We need the foundation of a small air bearing stage, 300 a year, for a laboratory at 15 to 25 °C. Measure x from mid-travel, y from the centreline and z from the granite.

- Granite: M5 cap screws from above at x ±100, y ±37.5.
- Guide: 253 long, foot 47.5 wide, seated at z 12; M5 screws from above at x ±30, ±90, y ±12. Its flanks widen to 81 at z 41 and overhang the granite screws, so the key for these must lean outwards.
- End plates: seated at z 11, with M3 threads facing down at x ±131, y ±30, ±41, ±52. Their skirts leave 271 mm between them.
- Tape scale and its clamps: stuck on at z 11, y −57 to −44.
- Cable tray: against the side at y −57.5; M2.5 screws at x −90, 10, 110, z 6.5.

The carriage passes above z 13.3 and reaches y ±57.5. The base carries 100 N of payload and 33 N of motor reaction. The guide must stay straight when the stage is bolted down.

Straightness comes from two flat, parallel faces, so I mill 6061-T6 plate, grind the underside and the guide's seat, and hard anodise it. The seat is a raised pad 252 × 87 mm and 1 mm high. The wheel then touches only the pad, and its edge at y −43.5 stays 0.5 mm clear of the scale clamps.

The plate is 115 mm wide, flush with the carriage, and 270.7 mm long, which leaves 0.15 mm to each end plate's skirt. The granite screws sit in counterbores 5.2 mm deep, so their 5 mm heads stay below the pad and 6.8 mm of metal carries them.

The end plates' screws come from below in counterbores 4 mm deep. Their 3 mm heads cannot touch the granite. The guide's M5 threads run right through, and the tray's M2.5 threads are 6 mm deep in the side.

CAD program (build123d, mm):

```python
"""Base."""

from build123d import *

PITCH = {2: 0.4, 2.5: 0.45, 3: 0.5, 4: 0.7, 5: 0.8}
CLEAR = {2: 2.4, 2.5: 2.9, 3: 3.4, 4: 4.5, 5: 5.5}
COUNTERBORE = {2.5: 5.5, 3: 6.5, 5: 10}
THREAD_DEPTH = {2: 6, 2.5: 6, 3: 8, 4: 8, 5: 6}
RUN_OUT = 2  # pitches drilled beyond a blind thread


def row(count, pitch, middle=0):
    return [middle + pitch * (i - (count - 1) / 2) for i in range(count)]


def grid(us, vs):
    return [(u, v) for u in us for v in vs]


def rect(u0, u1, v0, v1, r=0):
    """An outline is a list of corners (u, v, radius)."""
    (u0, u1), (v0, v1) = sorted((u0, u1)), sorted((v0, v1))
    return [(u0, v0, r), (u1, v0, r), (u1, v1, r), (u0, v1, r)]


def centred(length, width, u=0, v=0, r=0):
    return rect(u - length / 2, u + length / 2, v - width / 2, v + width / 2, r)


SEAM = 0.3  # the plate's total end play between the end plates' skirts
GUIDE_L, TONGUE = 253, 9
BASE_L, BASE_W = GUIDE_L + 2 * TONGUE - SEAM, 115
LEDGE_Z, BASE_T, PAD_W = 11, 12, 87  # a raised pad carries the guide
SIDE = BASE_W / 2
MOUNT_HOLES, MOUNT_SINK = grid(row(2, 200), row(2, 75)), 5.2  # for ISO 4762 M5, turned by a ball-end key that leans 15 degrees
PLATE_SCREW_X, PLATE_SCREW_YS, PLATE_SINK = (GUIDE_L + TONGUE) / 2, row(3, 11, -41) + row(3, 11, 41), 4
PLATE_SCREWS = grid(row(2, 2 * PLATE_SCREW_X), PLATE_SCREW_YS)
GUIDE_SCREWS = grid(row(4, 60), row(2, 24))
LIP_SCREWS = grid(row(3, 100, 10), [6.5])
BASE_PLAN, PAD_PLAN = centred(BASE_L, BASE_W), centred(GUIDE_L - 1, PAD_W)
FACING = {"+Z": (0, 0, 0), "-Z": (180, 0, 0), "+X": (0, 90, 0), "-X": (0, -90, 0), "-Y": (90, 0, 0)}
DOWN = (Align.CENTER, Align.CENTER, Align.MAX)


def point(axis, level, u, v):
    return {"X": (level, u, v), "Y": (u, level, v), "Z": (u, v, level)}[axis[-1]]


def on(face, level, places):
    """Places on a face, with z pointing out of it."""
    return [Location(point(face, level, u, v), FACING[face]) for u, v in places]


def pad(outline, axis, start, end, mode=Mode.ADD):
    """Sketches an outline and extrudes it between two levels."""
    plane = {"X": Plane.YZ.offset(start), "Y": Plane.XZ.offset(-start), "Z": Plane.XY.offset(start)}[axis]
    with BuildSketch(plane, mode=Mode.PRIVATE) as sketch:
        Polygon(*[corner[:2] for corner in outline], align=None)
        for u, v, r in outline:
            if r:
                fillet(sketch.vertices().sort_by_distance((u, v, 0))[0], r)
    extrude(sketch.sketch, end - start, dir=point(axis, 1, 0, 0), mode=mode)


def drill(places, d, depth):
    with Locations(*places):
        Cylinder(d / 2, depth, align=DOWN, mode=Mode.SUBTRACT)


def tap(places, d, depth=None):
    depth = depth or THREAD_DEPTH[d]
    drill(places, d, depth)
    drill(places, d - PITCH[d], depth + RUN_OUT * PITCH[d])


def counterbore(places, d, sink, depth):
    drill(places, COUNTERBORE[d], sink)
    drill(places, CLEAR[d], depth)


with BuildPart() as base:
    pad(BASE_PLAN, "Z", 0, LEDGE_Z)
    pad(PAD_PLAN, "Z", LEDGE_Z, BASE_T)
    counterbore(on("+Z", BASE_T, MOUNT_HOLES), 5, MOUNT_SINK, BASE_T)
    counterbore(on("-Z", 0, PLATE_SCREWS), 3, PLATE_SINK, BASE_T)
    tap(on("+Z", BASE_T, GUIDE_SCREWS), 5, BASE_T)
    tap(on("-Y", -SIDE, LIP_SCREWS), 2.5)

result = base.part
```
